A cupboard door has only a 3 mm skin where its handle goes, so the handle needs backing. Measured from the inner edge of the door's free-side stile and the handle's middle height, the handle is upright, 178 mm long, and fixed by two 3.5 × 35 mm screws from inside, 43 mm from the stile and 64 above and below the middle. The stile is 19 mm thick behind the skin, and the backing may touch both. Nothing may stick out past the stile's inner face, where clothes hang. A child can hang on the handle with 250 N. It is painted inside a heated room; 200 are needed a year.

Screws through 3 mm plywood alone would pull their heads into it, so the backing has to spread the force. A beech block 200 mm high covers the 178 mm handle with 11 mm over at each end. At 70 mm wide it reaches 27 mm past the screw line.

It is 19 mm thick, flush with the stile. The screws pass 22 mm of block and skin, which leaves 13 mm in the handle.

Glued to the skin over 70 × 200 mm, it carries 250 N at about 0.02 N/mm². The edge glued to the stile passes force straight into the frame.

The block is sawn from planed strip. Its two 4 mm holes are countersunk to 7.2 mm on the inner face so that no screw head catches clothes. It is then painted, except on the two faces glued to skin and stile, which stay bare.

The model, in CadQuery:

```python
"""Pull block, placed as in the door: x from the door's hinge edge, y inward from its outer face, z up from its lower edge.

The free-side stile's inner edge is at x = 400, the handle's middle height at z = 690.
"""

import cadquery as cq

CUPBOARD_W = 525
STILE_W = 30
DOORWAY = CUPBOARD_W - 2 * STILE_W
PULL_SCREW = (3.5, 35)
CLEARANCE = {3: 3.4, 3.5: 4, 4: 4.5}
SUNK = 0.1
PULL_PITCH = 128
PULL_SCREW_Z = 3
DOOR_GAP, DOOR_T, SKIN_T, DOOR_FRAME = 2.5, 22, 3, 60
DOOR_W = DOORWAY - 2 * DOOR_GAP
DOOR_PULL_X, DOOR_PULL_Z = DOOR_W - 100, 690
BLOCK_W, BLOCK_H = 70, 200  # block behind the door's pull

result = (
    cq.Workplane("XY", origin=(DOOR_W - DOOR_FRAME - BLOCK_W, SKIN_T, DOOR_PULL_Z - BLOCK_H / 2))
    .box(BLOCK_W, DOOR_T - SKIN_T, BLOCK_H, centered=False)
    .copyWorkplane(cq.Workplane("ZX", origin=(DOOR_PULL_X - PULL_SCREW_Z, DOOR_T, DOOR_PULL_Z)))
    .rarray(PULL_PITCH, 1, 2, 1)
    .cskHole(CLEARANCE[PULL_SCREW[0]], 2 * (PULL_SCREW[0] + SUNK), 90)
)
```
